This cover closes the wrist half of a prosthetic hand's back, over the circuit board, and holds the wearer's push button. With x from the wrist, y toward the thumb and z out of the back, it meets a wrist collar at x = 13.2, or at x = 15 where the collar has a tab on each flank, up to z = ±9, and a front cover along a seam that crosses the middle at x = 53.8 and slants 15.5 degrees forward on the thumb's side. The hand there grows from 53 to 85 mm wide, and its back is about 21 mm high. The frame's rails are flat at z = 2, with holes for 2.2 mm tapping screws from below at x = 16.8, y = ±14.5. The button's rim is 22 mm across with a 19.9 mm skirt, centred at x = 35.7, and seats at z = 20.2; its board hangs at z = 15.85 on screws at y = ±13. A soft thumb gaiter buttons on with 3 mm shanks. A heel cover closes the palm's side below. The thumb swings about an axis along x at y = 34, z = -13, from 40 to 112 degrees off y toward the palm. Its bracket stands inside this cover: the head, 8.5 mm in radius about that axis, starts at x = 20.5 and reaches y = 39, and from x = 23 to 26.2 a hub reaches y = 40.5. It takes knocks and sweat, but no grip load. 200 a year.

A curved shell with posts inside, at 200 a year, is sintered in PA12, smoothed and painted. No tool has to be paid for, and undercuts cost nothing. The wall is 1.7 mm, thinned to 1.3 mm over the ball of the thumb.

Two 5 mm posts stand on the frame's rails and take the tapping screws from below, so no screw shows on this cover. Along the top of the seam a lip about 1 mm thick runs 1.4 mm under the front cover. It keeps the two surfaces level and blocks a straight path for water.

The button sits in a thickened ring with a step at z = 20.2 for its rim. Two shorter posts carry the button's board, so rim and switch are placed by the same piece. On the thumb's side the lower edge drops from z = -2 to -14, and the wall opens for the thumb.

The model, in build123d:

```python
"""Black back cover."""

import math
from bisect import bisect
from functools import cache
from itertools import accumulate
from build123d import *

X, Y, Z = Vector(1, 0, 0), Vector(0, 1, 0), Vector(0, 0, 1)
SIDES = (1, -1)
CUT, KEEP = Mode.SUBTRACT, Mode.INTERSECT
FAR = 200
PRINT_PLAY = 0.25
LEAD_IN = 0.3
PILOT = {1.6: 1.25, 2.2: 1.75}
RAIL_IN = 11.5
RAIL_OUT = 17.5
RAIL_TOP = 2
RAIL_Y = (RAIL_IN + RAIL_OUT) / 2
LID_TOP = 13.3
BACK_POSTS = [(16.8, RAIL_Y * s) for s in SIDES]
THUMB_PIVOT = (37, 34, -13)
THUMB_DIP = 40
THUMB_SWING = 72
YOKE_DISC = (-10.8, -6.3)
BRACKET_X = (20.5, THUMB_PIVOT[0] + YOKE_DISC[0])
BRACKET_STEP = 23
BRACKET_BOSS_R = 5
BRACKET_HEAD_R = 8.5
SKIN = 0.7
GAITER_STUD = (3, 4.6, 1.3)
FLANK_STUDS, BALL_STUD = [(26, 7.6), (38, 8.2), (49, 6.8), (59, 1), (70, -5.5), (77.6, -12.5)], (22.3, 28)
PALM_STUDS = [(75, 18), (62, 12), (49, 9.5), (36, 9.5), (26, 10.6)]
WINDOW_FLARE = 8  # degrees more toward the palm, where the lead of the thumb's motor runs
WINDOW_R, WINDOW_PATH = 12, [(-11.8, 15), (-9.5, 7.5), (-6, 2.5), (0, -0.3), (14, -0.8), (24, 1.8), (31, 6), (36.5, 12.5), (50, 26)]
WALL, SPLIT_Z, SEAM_GAP, LAP, LAP_WALL = 1.7, -2, 0.2, 1.6, 2.9
COLLAR, COLLAR_TAB, COLLAR_NOTCH, SEAM_X, SEAM_ANGLE = (4.5, 13.2), (15, 9, 11), (1.3, 15.5), 53.8, 15.5
PALM_ROWS = [(COLLAR[0], -22, 22, -19.8, 19.5, 2.1, 0), (8, -24.3, 24.3, -22.4, 20, 2.2, 0.5), (13, -25.7, 27.2, -24.6, 20.4, 2.3, 1), (24, -29.6, 33, -25.2, 20.8, 2.5, 2),
             (34, -34.8, 38, -25.2, 21, 2.7, 3), (43, -39.5, 40.3, -25.2, 21, 2.8, 3), (55, -42.9, 42, -24.7, 21, 3, 3), (74, -44.7, 43.6, -20.5, 20.3, 3.4, 3),
             (90, -45, 44.4, -16, 19.2, (3.7, 4.8), 3), (101, -44.8, 44.6, -14.4, 18.3, (3.9, 5.2), 3), (108, -44.2, 44.1, -13.4, 17.3, (3.9, 5.2), 3),
             (114, -43.5, 43.5, -12.5, 15, (3.9, 5.2), 3)]
THENAR_ROWS = [(17.3, 12, 36, -18, -4, 2.6, -11), (18.5, 9, 39.2, -20.5, 1, 2.9, -11.5), (23, 7, 42.4, -23.5, 4, 2.7, -12), (26, 7, 44.6, -25.4, 4.8, 2.4, -12), (31.5, 7, 47.6, -27.8, 6, 2.3, -12),
               (38, 8, 49, -28.7, 7, 2.3, -12), (44, 9, 48.8, -27.8, 7, 2.3, -12), (53, 13, 44, -23, 6, 2.3, -9), (61, 21, 38, -13, 3, 2.3, -4)]
THENAR_WALL = 1.3
BUTTON_X = 35.7
RIM_D = 22
RIM_SEAT = 20.2
RIM_SKIRT_D = 20
RIM_BOTTOM = 18.6
LENS_UNDERSIDE = 17.8
SWITCH_HEIGHT = 1.9
BUTTON_GAP = 0.05
BUTTON_SCREW_Y = 13
BUTTON_BOARD_TOP = LENS_UNDERSIDE - BUTTON_GAP - SWITCH_HEIGHT


def aim(at, way, across=None):
    """The place at a point whose z runs along way."""
    return Plane(at, x_dir=across, z_dir=way).location


def around_x(angle, radius=1.0):
    """A vector square to x, turned from the thumb's side toward the palm."""
    return Vector(0, math.cos(math.radians(angle)), -math.sin(math.radians(angle))) * radius


def outline(points, plane=Plane.XY, corner=0):
    with BuildSketch(plane) as sketch:
        turning = sum(a[0] * b[1] - a[1] * b[0] for a, b in zip(points, [*points[1:], points[0]]))
        Polygon(*(points if turning > 0 else points[::-1]), align=None)
        if corner:
            fillet(sketch.vertices(), corner)
    return sketch.sketch


def slab(xs, ys, zs, corner=0, mode=Mode.ADD, plane=Plane.XY):
    """Extrudes a rectangle between two heights."""
    (x0, x1), (y0, y1), (z0, z1) = sorted(xs), sorted(ys), sorted(zs)
    return extrude(outline([(x0, y0), (x1, y0), (x1, y1), (x0, y1)], plane.offset(z0), corner), z1 - z0, dir=plane.z_dir, mode=mode)


def boss(diameter, at, way, length, mode=Mode.ADD):
    return extrude(Face(Wire.make_circle(diameter / 2, Plane(at, z_dir=way))), length, dir=way, mode=mode)


def bore(diameter, at, way, depth):
    boss(diameter, at, way, depth, CUT)


def hexagon(flats, z):
    with BuildSketch(Plane.XY.offset(z)) as sketch:
        RegularPolygon(flats / 2, 6, major_radius=False)
    return sketch.sketch


def both(half, middle=0):
    return middle - half, middle + half


def stepped(start, *steps, ends=(LEAD_IN, LEAD_IN)):
    """The outline (radius, z) of a turned piece from start upward; each step is a diameter and where it ends."""
    points = []
    for diameter, end in steps:
        rise = diameter / 2 - points[-1][0] if points else 0
        if -0.1 < rise < 0:  # a press seat begins and ends in a cone
            points[-1] = (points[-1][0], start - LEAD_IN)
        points += [(diameter / 2, start + LEAD_IN * (0 < rise < 0.1)), (diameter / 2, end)]
        start = end
    (r0, z0), (r1, z1) = points[0], points[-1]
    first = [(r0 - ends[0], z0), (r0, z0 + ends[0])] if ends[0] else points[:1]
    last = [(r1, z1 - ends[1]), (r1 - ends[1], z1)] if ends[1] else points[-1:]
    return first + points[1:-1] + last


def turn(profile, hole=0, place=Location(), mode=Mode.ADD):
    """Revolves such an outline about z."""
    points = [(hole / 2, profile[0][1]), *profile, (hole / 2, profile[-1][1])]
    revolve(place * outline(points, Plane.XZ), Axis.Z.located(place), mode=mode)


SIDE_VIEW = Plane.XZ  # its z is -y


def section(x, y0, y1, z0, z1, n, mid, slope, side):
    """The outline across X at x: y0 to y1 wide at height mid, z0 to z1 high. n: 2 an ellipse, 3 full, 6 nearly square; (above, below) if they differ. Both halves lean in from mid by slope, the draft."""
    y, half, edges = (y0 + y1) / 2, (y1 - y0) / 2, []
    for high, power in zip((z1 - mid, z0 - mid), n if isinstance(n, tuple) else (n, n)):
        if abs(high) < 1e-6:
            edges.append(Edge.make_line((x, y1, mid), (x, y0, mid)))
            continue
        lean = min(slope * abs(high), 0.6 * half)
        turns = [k * math.pi / 400 for k in range(401)]
        rise = [abs(math.sin(t)) ** (2 / power) if 0 < k < 400 else 0 for k, t in enumerate(turns)]
        fine = [Vector(x, y + (half - lean * r) * math.copysign(abs(math.cos(t)) ** (2 / power), math.cos(t)), mid + high * r) for t, r in zip(turns, rise)]
        run = [0, *accumulate((b - a).length for a, b in zip(fine, fine[1:]))]
        spots = [(bisect(run, s := run[-1] * k / 12) - 1, s) for k in range(1, 12)]
        points = [fine[0], *(fine[i] + (fine[i + 1] - fine[i]) * ((s - run[i]) / (run[i + 1] - run[i])) for i, s in spots), fine[-1]]
        ways = [Vector(0, -lean, way * high).normalized() * (run[-1] / 12) for way in (1, -1)]
        edges.append(Edge.make_spline(points, ways, parameters=list(range(13)), scale=False))
    return Wire([edges[side < 0], Edge.make_line((x, y0, mid), (x, y1, mid))] if side else edges)


def rounded(s, depth, how):
    """Rows that close the end s over depth: a "dome", a barrel about "y" or "z" (which narrows at its tip, for draft), or "flat" with an edge of that radius."""
    x, y0, y1, z0, z1, n, mid = s
    y, out = (y0 + y1) / 2, []
    for f in (0.12, 0.2, 0.3, 0.4, 0.5, 0.6, 0.7, 0.8, 0.87, 0.93, 0.97, 0.99, 1):
        fy, fz = {"dome": (f, f), "y": (1, f), "z": (f, 1 - (1 - f) ** 4 * 1.3), "flat": (1, 1)}[how]
        edge = abs(depth) * (1 - f) * (how == "flat")
        out.append((x + depth * (1 - math.sqrt(1 - f * f)), y + (y0 - y) * fy + edge, y + (y1 - y) * fy - edge, mid + (z0 - mid) * fz + edge, mid + (z1 - mid) * fz - edge, n, mid))
    return out


def even(rows):
    """Rows at even steps, on curves that pass through the given ones and never overshoot them: a loft through uneven sections bulges."""
    flat = [(*r[:5], *(r[5] if isinstance(r[5], tuple) else (r[5], r[5])), r[6]) for r in rows]
    steps = [math.hypot(b[0] - a[0], max(abs(v - u) for u, v in zip(a[1:5], b[1:5]))) for a, b in zip(flat, flat[1:])]
    rates = [[(v - u) / h for u, v in zip(a, b)] for a, b, h in zip(flat, flat[1:], steps)]
    slopes = [rates[0], *([2 * p * q / (p + q) if p * q > 0 else 0 for p, q in zip(a, b)] for a, b in zip(rates, rates[1:])), rates[-1]]
    out, count = [], min(max(round(sum(steps) / 15), 20), 40)
    for i in range(count):
        s, k = i * sum(steps) / (count - 1), 0
        while k < len(steps) - 1 and s > steps[k]:
            s, k = s - steps[k], k + 1
        t, h = s / steps[k], steps[k]
        r = [(1 + 2 * t) * (1 - t) ** 2 * a + t * (1 - t) ** 2 * h * p + t * t * (3 - 2 * t) * b + t * t * (t - 1) * h * q for a, b, p, q in zip(flat[k], flat[k + 1], slopes[k], slopes[k + 1])]
        out.append((*r[:5], (r[5], r[6]), r[7]))
    return out


def laid(rows, wall, start, end, past):
    rows = [(*r[:5], r[5] if len(r) > 5 else 2.5, r[6] if len(r) > 6 else (r[3] + r[4]) / 2) for r in rows]
    if wall:
        slope = lambda k, i: (rows[min(k + 1, len(rows) - 1)][i] - rows[max(k - 1, 0)][i]) / (rows[min(k + 1, len(rows) - 1)][0] - rows[max(k - 1, 0)][0])
        rows = [(r[0], *(r[i] + wall * math.hypot(1, slope(k, i)) * (1 if i % 2 else -1) for i in range(1, 5)), *r[5:]) for k, r in enumerate(rows)]
    for way, how in ((1, start), (-1, end)):
        first, rest = (rows[0], rows[1:]) if way > 0 else (rows[-1], rows[-2::-1])
        first = (first[0] + way * (wall if how else -past * bool(wall)), *first[1:])
        rows = ((rounded(first, way * max(how[0] - wall, 1), how[1]) if how else [first]) + rest)[::way]
    return even(rows)


def body(rows, wall=0.0, start=None, end=None, side=0, past=1.0, draft=1.5, at=Plane.XY):
    """A smooth solid along X through rows (x, y0, y1, z0, z1, n, mid); n and mid may be left off; mid = z0 (a flat bottom) is for solid bodies with square or dome ends only.
    start, end: (depth, "dome", "y", "z" or "flat") closes that end inside the first or last x, round or with an edge radius, and the next row lies further in than depth; None cuts it square and leaves it open.
    With wall: the room inside, which runs past an open end. side: 1 or -1 gives only what lies above or below mid; a room then reaches 1 past it, so that a half shell is the one less the other. at: where X, Y and Z lie."""
    rows = [(*r[:6], r[6] - side * bool(wall)) for r in laid(rows, wall, start, end, past)]
    near = [(rows[max(k - 1, 0)], rows[min(k + 1, len(rows) - 1)]) for k in range(len(rows))]
    steep = [min(math.hypot(1, max(abs(b[1] - a[1]), abs(b[2] - a[2])) / (b[0] - a[0])), 4) for a, b in near]
    return Solid.make_loft([at * section(*r, math.tan(math.radians(draft)) * s, side) for r, s in zip(rows, steep)])


@cache
def palm_loft(wall=0.0):
    return body(PALM_ROWS, wall, draft=0)


@cache
def thumb_window():
    sections, middle, inner = [], THUMB_DIP + THUMB_SWING / 2, THUMB_DIP + THUMB_SWING + WINDOW_FLARE
    for x, out in WINDOW_PATH:
        centre = Vector(THUMB_PIVOT) + X * x + around_x(middle, out)
        arc = [centre + around_x(angle, WINDOW_R) for angle in (THUMB_DIP - 90, middle - 180, inner + 90)]
        corners = [arc[2], arc[2] + around_x(inner, 40), arc[0] + around_x(THUMB_DIP, 40), arc[0]]
        sections.append(Wire([Edge.make_three_point_arc(*arc), *(Edge.make_line(a, b) for a, b in zip(corners, corners[1:]))]))
    return Solid.make_loft(sections, ruled=True)


SEAM = Plane(Pos(SEAM_X, 0, 0) * Rot(0, 0, -SEAM_ANGLE))


def lap(plane, edge, heights, set_back=0):
    """A lip inside the wall that runs on past a cover's edge, under its neighbour."""
    with BuildPart() as root:
        add(palm_loft(WALL / 2))
        slab((edge - set_back - LAP, edge - set_back), both(FAR), heights, mode=KEEP, plane=plane)
    with BuildPart() as lip:
        add(palm_loft(WALL + 0.15))
        slab((edge - set_back - 1, edge + LAP), both(FAR), heights, mode=KEEP, plane=plane)
        add(root.part)
        add(palm_loft(LAP_WALL), mode=CUT)
    return lip.part


def posts(spots, diameter, start, way):
    """Posts from a height out to the covers' wall."""
    with BuildPart() as standing:
        for x, y in spots:
            boss(diameter, (x, y, start), way, 30)
        add(palm_loft(WALL / 2), mode=KEEP)
    return standing.part


def collar_side(gap):
    """The collar from the side: a tab on each flank runs on between the covers, and notches let a blade lift them."""
    end, (tab, tip, root), (depth, at) = COLLAR[1] + gap, COLLAR_TAB, COLLAR_NOTCH
    notch = [] if gap else [(end, at + 1), (end - depth, at + 0.4), (end - depth, at - 0.6), (end, at - 1.4)]
    edge = [(0, FAR), (end, FAR), *notch, (end, root), (tab + gap, tip)]
    return outline([*edge, *((x, -z) for x, z in edge[::-1])], SIDE_VIEW)


@cache
def thenar(wall=0.0):
    return body(THENAR_ROWS[bool(wall):], wall, past=0, draft=0)


@cache
def stud_places():
    """The place of each on the covers' outside, and the wall that it goes through."""
    rays = [*((palm_loft(), WALL, Axis((x, FAR, z), -Y)) for x, z in FLANK_STUDS), *((palm_loft(), WALL, Axis((x, y, -FAR), Z)) for x, y in PALM_STUDS),
            (thenar(), THENAR_WALL, Axis((*BALL_STUD, -FAR), Z))]
    return [(aim(*cover.find_intersection_points(ray)[0]), wall) for cover, wall, ray in rays]


def stud_holes():
    shank, head, height = GAITER_STUD
    add([place * round_part(stepped(-wall - height, (head + 2 * PRINT_PLAY, -wall), (shank, SKIN), ends=(0, 0))) for place, wall in stud_places()], mode=CUT)


@cache
def black_shell():
    """The hand from the collar to the slanting seam, with the ball of the thumb."""
    with BuildPart() as shell:
        add(palm_loft())
        add(thenar())
        extrude(collar_side(SEAM_GAP), FAR, both=True, mode=CUT)
        slab((-FAR, -SEAM_GAP), both(FAR), both(FAR), mode=KEEP, plane=SEAM)
        add(palm_loft(WALL), mode=CUT)
        add(thenar(THENAR_WALL), mode=CUT)
        add(thumb_window(), mode=CUT)
        stud_holes()
    return shell.part


def back_side():
    """The black covers part lower on the thumb's side."""
    _, y, z = THUMB_PIVOT
    return outline([(-FAR, SPLIT_Z), (y - 12, SPLIT_Z), (y, z - 1), (FAR, z - 1), (FAR, FAR), (-FAR, FAR)], Plane.YZ)


def round_part(profile, hole=0, key=None):
    """A turned shape; key is the size and depth of a hexagon socket in its top."""
    with BuildPart() as part:
        turn(profile, hole)
        if key:
            extrude(hexagon(key[0], profile[-1][1]), -key[1], mode=CUT)
    return part.part


_, pivot_y, pivot_z = THUMB_PIVOT
with BuildPart() as cover:
    add(black_shell())
    extrude(back_side(), FAR, mode=KEEP)
    slab((BRACKET_X[0] - PRINT_PLAY, BRACKET_STEP), (pivot_y, pivot_y + BRACKET_BOSS_R + PRINT_PLAY), (pivot_z, pivot_z + BRACKET_HEAD_R - 0.8), mode=CUT)  # room for the thumb bracket
    add(lap(SEAM, -SEAM_GAP, (LID_TOP + 0.5, FAR)))
    add(posts(BACK_POSTS, 5, RAIL_TOP, Z))
    add(posts([(BUTTON_X, 0)], RIM_D + 2, RIM_BOTTOM - 0.6, Z))
    add(posts([(BUTTON_X, s * BUTTON_SCREW_Y) for s in SIDES], 4.2, BUTTON_BOARD_TOP, Z))
    bore(RIM_SKIRT_D + PRINT_PLAY, (BUTTON_X, 0, 0), Z, FAR)
    bore(RIM_D + 2 * PRINT_PLAY, (BUTTON_X, 0, RIM_SEAT), Z, FAR)
    for x, y in BACK_POSTS:
        bore(PILOT[2.2], (x, y, RAIL_TOP), Z, 7.5)
    for s in SIDES:
        bore(PILOT[1.6], (BUTTON_X, s * BUTTON_SCREW_Y, BUTTON_BOARD_TOP), Z, 3.9)

result = cover.part
```
